A gear wheel is wanted for the input of a hollow gearbox in a robot's wrist. The gearbox's input shaft is 50.02 mm across and has a shoulder, our zero; the shaft ends at 14 mm. A key 5 x 5 x 12 mm lies in it and stands 2 mm out. The driving pinion has 18 teeth, module 2, 20° pressure angle, from −1 to 15 mm, at a centre distance of 84 mm. Round the wheel the housing's bore is 142 mm; the gearbox's case comes up to −6 mm and the next gear begins at 20 mm. The wheel carries 26 N m for long and 73 at peak, reversing, at 1,800 rpm in oil. The robot must return to its points closely, so play counts. One per robot, 1,000 robots a year.

The pinion and the centre distance fix 66 teeth, 136 mm over the tips, 3 mm clear of the housing all round.

A plain disc 14 mm wide is enough. It fills the shaft from shoulder to end and covers the 12 mm key, so it needs no hub, and both faces can be ground flat. The 50 mm bore goes onto the slightly larger shaft warm, which centres the wheel without play.

The keyway is 5 mm wide and cut right through. If the key carried all the peak torque, its flank would see 73,000 / 25 / (2 × 7) = 209 MPa, which C45 bears.

Each tooth works again and again at up to 1.1 kN, so the wheel is of 16MnCr5, turned, hobbed and case-hardened. Grinding afterwards removes the hardening's distortion and allows teeth only 0.02 mm thin.

The model, in build123d:

```python
"""A4 wheel."""

import math
from typing import NamedTuple
from build123d import *

LEAD = 0.5  # lead-in chamfers
KEYS = {5: (5, 3, 2.3), 6: (6, 3.5, 2.8), 8: (7, 4, 3.3)}  # DIN 6885 by width: height, depth in the shaft, in the hub
GEAR_KEY = 5  # in the wrist
BACKLASH, FINE = 0.1, 0.02  # off each tooth; the wrist's teeth are ground after hardening and matched in sets


class Turned(NamedTuple):
    """A round piece along z from start: (diameter, z at which it ends) outside and inside; a bore of 0 is solid."""

    start: float
    outside: list
    inside: list = []
    nose: float = LEAD  # the chamfer at the start of its outside
    funnel: float = LEAD  # and that at the end of its bore
    square: tuple = ()  # z of the steps in its bore that back a seal, and have no chamfer

    @property
    def end(self):
        return self.outside[-1][1]

    @property
    def lines(self):
        """The (radius, z) lines of its outside and its bore."""
        return contour(self.outside, self.start, False, first=self.nose), contour(self.inside or [(0, self.end)], self.start, True, last=self.funnel, square=self.square)


class Gear(NamedTuple):
    module: float
    teeth: int
    width: float
    backlash: float = BACKLASH

    @property
    def r(self):
        return self.module * self.teeth / 2

    @property
    def tip(self):
        return self.module * (self.teeth + 2)


def polar(r, angle):
    return r * math.cos(math.radians(angle)), r * math.sin(math.radians(angle))


def circle(r, count, first=0):
    return [polar(r, first + k * 360 / count) for k in range(count)]


WRIST_WHEEL = {"A4": Gear(2, 66, 14, FINE), "A5": Gear(2, 66, 14, FINE), "A6": Gear(2, 56, 14, FINE)}
HOUSING_Y = 288
NECK_Y = 240
WHEEL_Y = {"A4": 318, "A5": 338, "A6": 357}  # each wheel's front face


class Compact(NamedTuple):
    """A wrist reducer along z from the face that its case is screwed to."""

    flange: tuple  # diameter, thickness
    body: tuple  # diameter, to
    spigot: tuple  # diameter, length
    recess: tuple  # for the gear on its input: diameter, floor
    output: tuple  # diameter, face
    pilot: float  # the bore in its output
    shaft: tuple  # the input: diameter, bore, from, the back of its gear
    case_spots: list
    case_m: int
    out_spots: list
    out_m: int
    seal: float  # the O-ring in its case's face
    shim: float = 0  # between the gear on its input and the shoulder
    end_m: int = 0  # the thread in its input's end, where a screw draws the gear on; without one the gear goes on warm


A4_REDUCER = Compact((196, 26), (164, 30), (160, 24), (70, -20), (156, HOUSING_Y - NECK_Y), 72, (50, 38, HOUSING_Y - WHEEL_Y["A4"] - 14, HOUSING_Y - WHEEL_Y["A4"]), circle(89, 12, 15), 8, circle(69, 16, 11.25), 8, 160)
WHEEL_BORES = {"A4": A4_REDUCER.shaft[0], "A5": 28, "A6": 14}
WHEEL_BLANKS = {a: Turned(0, [(gear.tip, gear.width)], [(WHEEL_BORES[a], gear.width)]) for a, gear in WRIST_WHEEL.items()}


def outline(points, radius=0, at=Plane.XY):
    """A polygon's face, with its corners rounded."""
    face = Face(Wire.make_polygon([at.from_local_coords(p) for p in points]))
    return face.fillet_2d(radius, face.vertices()) if radius else face


def prism(face, at, start, end):
    """A face drawn on the XY plane, laid on the plane at and drawn out from start to end."""
    return Solid.extrude(at.offset(start) * face, at.z_dir * (end - start))


def block(x, y, z):
    return Solid.make_box(x[1] - x[0], y[1] - y[0], z[1] - z[0], Plane((x[0], y[0], z[0])))


def contour(steps, start, inward, first=LEAD, last=LEAD, square=()):
    """The (radius, z) line of a turned piece's outside or bore, with a lead-in on each edge."""
    points, radii = [], [d / 2 for d, _ in steps]
    for k, (r, (_, end)) in enumerate(zip(radii, steps)):
        lead = lambda other: min(LEAD, max((other - r) if inward else (r - other), 0))
        a, b, s = bool(r) * (lead(radii[k - 1]) if k else first), bool(r) * (lead(radii[k + 1]) if k + 1 < len(radii) else last), 1 if inward else -1
        if start in square:
            a = 0
        if a + b >= end - start:  # a narrow lip keeps a land
            a, b = a / 2, b / 2
        points += [(r + s * a, start), (r, start + a), (r, end - b), (r + s * b, end)]
        start = end
    return [p for k, p in enumerate(points) if k == 0 or math.dist(p, points[k - 1]) > 1e-6]


def turn(piece):
    """Adds a turned piece to the part in hand."""
    outside, bore = piece.lines
    axis = [p for p in bore if p[0] == 0]
    bore = [p for p in bore if p[0] > 0 or p in (axis[0], axis[-1])]
    revolve(outline(outside + bore[::-1], at=Plane.XZ), Axis.Z)


def cut(*tools):
    add(list(tools), mode=Mode.SUBTRACT)


def flank(gear, r, teeth=None):
    """Half the angle that an involute tooth of 20 degrees fills at radius r."""
    teeth = teeth or gear.teeth
    base, involute = gear.module * teeth / 2 * math.cos(math.radians(20)), lambda a: math.tan(a) - a
    return math.degrees((math.pi / 2 - gear.backlash / gear.module) / teeth + involute(math.radians(20)) - involute(math.acos(min(base / r, 1))))


def hob(gear, start, before=0, after=0):
    """Cuts the gaps of a spur gear whose teeth begin at start; a tooth points along +x."""
    root, pitch = gear.r - 1.25 * gear.module, 360 / gear.teeth
    foot = max(root, gear.r * math.cos(math.radians(20)))
    radii = [foot + (gear.tip / 2 + 0.2 - foot) * f for f in (0, 0.15, 0.4, 0.7, 1)]
    edges, side = [], lambda k, s: [Vector(*polar(r, k * pitch + s * flank(gear, r))) for r in radii]
    for k in range(gear.teeth):
        rising, falling, following = side(k, -1), side(k, 1)[::-1], side(k + 1, -1)[0]
        floor = [falling[-1], *([falling[-1] * (root / foot), following * (root / foot)] if foot > root else []), following]
        edges += [Edge.make_spline(rising), Edge.make_line(rising[-1], falling[0]), Edge.make_spline(falling), *(Edge.make_line(a, b) for a, b in zip(floor, floor[1:]))]
    cut(prism(Face(Wire.make_circle(gear.tip / 2 + 2), [Wire(edges)]), Plane.XY, start - before, start + gear.width + after))


def hub_keyway(d, width, start, end):
    cut(block((0, d / 2 + KEYS[width][2]), (-width / 2, width / 2), (start, end)))


blank = WHEEL_BLANKS["A4"]
gear = WRIST_WHEEL["A4"]
key = GEAR_KEY

with BuildPart() as part:
    turn(blank)
    hob(gear, 0)
    if key:
        hub_keyway(blank.inside[0][0], key, 0, gear.width)

result = part.part
```
